Two axes of a robot arm are driven by toothed belts, and each servo motor needs a mount that lets the belt be slipped on and tensioned. The motor has a 60 mm square flange with a pilot 50 mm across and 3 mm long, and four holes for M4 screws on a 70 mm circle. Its pulley begins 7 mm from the flange's face.

The housing offers two ledges, 65 mm apart, with four M4 threads: centred on the motor's axis, they are 34 mm apart along the belt and 74 mm across it. The motor must shift at least 2 mm each way along the belt, and then hold a pull of 150 N. With two in each robot, 1,200 are made a year.

Since the motor only has to slide in one plane, a flat plate is enough. It is laser cut from 4.76 mm S235, tapped in a jig and zinc plated, and the same plate serves both axes.

It measures 62 × 90 mm, so it bridges the 65 mm gap and rests on both ledges. Four slots, 4.5 mm wide and 9.5 long, lie over the housing's threads and run along the belt. They let the motor move 2.5 mm each way. Their screws stand 37 mm off the centre, so a 9 mm washer clears the motor's side by 2.5 mm.

The centre hole of 50.4 mm takes the pilot. Four M4 threads on the 70 mm circle hold the motor from its own side, with almost seven turns in the sheet. The plate's thickness swallows the 3 mm pilot and still leaves 2.2 mm to the pulley.

The model, in CadQuery:

```python
"""Motor plate."""

import cadquery as cq

CLEARANCE = {3: 3.4, 4: 4.5, 5: 5.5, 6: 6.6, 8: 9, 10: 11}
J4_MOTOR = {"pilot": 50, "pcd": 70, "screw": 4}
PLATE_SIZE, PLATE_THICKNESS, PLATE_SLOTS, PLATE_TRAVEL = (62, 90), 4.76, (17, 37), 2.5

result = (
    cq.Workplane("XY")
    .rect(*PLATE_SIZE)
    .extrude(PLATE_THICKNESS)
    .edges("|Z")
    .fillet(6)
    .faces(">Z")
    .workplane(origin=(0, 0, 0))
    .hole(J4_MOTOR["pilot"] + 0.4)
    .polarArray(J4_MOTOR["pcd"] / 2, 45, 360, 4)
    .hole(J4_MOTOR["screw"])
    .rarray(2 * PLATE_SLOTS[0], 2 * PLATE_SLOTS[1], 2, 2)
    .slot2D(2 * PLATE_TRAVEL + CLEARANCE[4], CLEARANCE[4])
    .cutThruAll()
)
```
